Two idler gears in a diesel's timing train each turn on a fixed stub shaft; 6,000 shafts a year. Heights are from the outer face of the steel front plate.

- The plate is 8.6 mm thick, with a 16 mm reamed hole on the idler's axis. Behind it, on the same axis, the block has an M10 thread 20 mm deep.
- Pressurised oil reaches that thread from the block.
- The gear's bush has a 30.02 mm bore and lies from 6 to 36 mm. The gear itself is 37.9 mm long and must be kept from sliding off.
- The gear turns at 818 rpm. Allow 1 kN across it.
- The gear case leaves 48 mm above the plate.

The shaft has to centre the gear, hold it endwise and bring oil to the bush, so I make all three in one turned piece.

A 15.98 mm spigot, 7 mm long, enters the plate's reamed hole. The journal above is ground to 29.94 mm, 0.08 mm less than the bush. An integral head, 37 mm across and 3 mm thick, starts at 38.1 mm and leaves the gear 0.2 mm of end play.

One M10 cap screw goes through the middle into the block. Its head sits in a 17 mm counterbore, so nothing stands above 41.1 mm. The screw's hole is 10.5 mm, and oil climbs the gap round the screw to a 3 mm cross hole at 19 mm, near the bush's middle.

1 kN over 30 × 30 mm is only 1.1 MPa, so C45 is enough; the journal is induction hardened against wear.

The model, in CadQuery:

```python
"""Idler shaft."""

import cadquery as cq

RUN = 0.06
PINCH = 0.02  # the spigot is turned so much smaller than the plate's hole

END = 230
PLATE = 8.6
FRONT = END + PLATE
GEAR_X = FRONT + 20
GEAR_WIDTH = 18
IDLER_BORE = 30
IDLER_SPIGOT = 16  # centres the shaft in the front plate
IDLER_TOP = GEAR_X + GEAR_WIDTH - FRONT + 0.1
IDLER_SHAFT = [(5.25, -7), ((IDLER_SPIGOT - PINCH) / 2, -7), ((IDLER_SPIGOT - PINCH) / 2, 0), ((IDLER_BORE - RUN) / 2, 0), ((IDLER_BORE - RUN) / 2, IDLER_TOP),
               (18.5, IDLER_TOP), (18.5, IDLER_TOP + 3), (8.5, IDLER_TOP + 3), (8.5, 30), (5.25, 30)]
IDLER_OIL = cq.Workplane("YZ", origin=(IDLER_BORE / 2, 0, 19)).circle(3 / 2).extrude(-12)  # fed along the screw

shaft = (
    cq.Workplane("XZ")
    .polyline(IDLER_SHAFT)
    .close()
    .revolve(360, (0, 0, 0), (0, 1, 0))
    .cut(IDLER_OIL)
)

result = shaft
```
